This nut clamps the cover of a food gripper onto its stem; slackening it lets the user turn the fingers. Take heights from the floor of the cover's pocket, up positive.

The pocket is 31.4 mm across and 0.75 mm deep, with a 25.1 mm hole; the cover's top is 34.6 mm across. Under the pocket floor the stem has a solid shoulder from 25 to 29.4 mm diameter, and the force should go there. The stem's M25×1 thread ends at 4.65. Above it the stem is 22.8 mm across, with a 20 × 1.5 O-ring in a 20.6 mm groove from 6.65 to 8.65. A 28 × 1 O-ring is available for the pocket. No wash water may reach the thread.

Normal torque is 5 N·m, but expect 15 by mistake, about 3,500 N. The tool face is at 21.75; the nut must come off its thread below that. Caustic wash; 3,000 a year.

I turn the nut from 316 bar and mill the hexagon, which suits the wash and needs no special tooling.

A 28.6 mm spigot enters the pocket and bears right over the stem's shoulder. Even 3,500 N gives only about 30 MPa on its 119 mm². The spigot is 0.8 mm high, so the round foot stays 0.05 mm clear of the cover and the 28 × 1 ring is squeezed by 20%.

At the top, a plain 23 mm bore squeezes the stem's ring by 20% as well. The thread's 24 mm bore passes over that ring, and a cone leads it into the seal.

The hexagon is 28.5 mm across flats, for a 1 1/8 in spanner. Its flats run out into the foot in a 2 mm radius instead of a sharp corner, and the top is a cone that sheds water. At 9.15 mm high, the nut has 12.6 mm to rise under the tool and leaves its thread well before that.

The model, in build123d:

```python
"""Lock nut. Hexagon on a round foot, with a spigot for the cover's ring and a conical top that sleeves the stem.

z points up, and the floor of the cover's pocket lies at z = 65.75.
"""

from build123d import *

THIN_GLAND_DEPTH = 0.8
NUT_D, NUT_AF, NUT_TOP_D = 32.7, 28.5, 23.5  # takes a 1 1/8 in spanner
NUT_BASE_Z, NUT_FOOT_Z, NUT_CORNER_Z, NUT_TOP_Z = 66.55, 67.3, 72.6, 74.9
NUT_RUNOUT_R = 2
THREAD_D, THREAD_PITCH = 25, 1  # M25x1: its crests clear the sleeve's ring; four turns engage, which bear 12 kN at 0.6 of yield
NUT_BORE_D = THREAD_D - THREAD_PITCH
NUT_THREAD_Z = 71.4  # top of its thread
SLEEVE_D, SLEEVE_Z, SLEEVE_LEAD = 23, 72.7, 1.1  # the plain bore that seals on the ring, and its lead-in
SPIGOT_D = 28.6  # carries the cover's ring, and bears on the cover right over the stem's shoulder
SPIGOT_Z = NUT_BASE_Z - THIN_GLAND_DEPTH
RIM_BREAK = 0.1
BREAK = 0.3  # edges of the steel pieces


def corner(sketch, point):
    """The vertex of a sketch that lies nearest to a point."""
    return sketch.vertices().sort_by_distance((*point, 0))[0]


with BuildPart() as part:
    with BuildSketch(Plane.XZ) as section:
        Polygon(
            (THREAD_D / 2, SPIGOT_Z),
            (SPIGOT_D / 2, SPIGOT_Z),
            (SPIGOT_D / 2, NUT_BASE_Z),
            (NUT_D / 2, NUT_BASE_Z),
            (NUT_D / 2, NUT_CORNER_Z),
            (NUT_TOP_D / 2, NUT_TOP_Z),
            (SLEEVE_D / 2, NUT_TOP_Z),
            (SLEEVE_D / 2, SLEEVE_Z),
            (NUT_BORE_D / 2, SLEEVE_Z - SLEEVE_LEAD),
            (NUT_BORE_D / 2, NUT_THREAD_Z),
            (THREAD_D / 2, NUT_THREAD_Z),
            align=None,
        )
        chamfer(corner(section, (THREAD_D / 2, SPIGOT_Z)), BREAK)
        chamfer(corner(section, (SPIGOT_D / 2, SPIGOT_Z)), RIM_BREAK)
    revolve(axis=Axis.Z)
    for k in range(6):
        with BuildSketch(Plane.XZ.rotated((0, 0, 60 * k))):
            with Locations((NUT_AF / 2, NUT_FOOT_Z)):
                RectangleRounded(10, 12, NUT_RUNOUT_R, align=Align.MIN)
        extrude(amount=NUT_D / 2, both=True, mode=Mode.SUBTRACT)

result = part.part
```
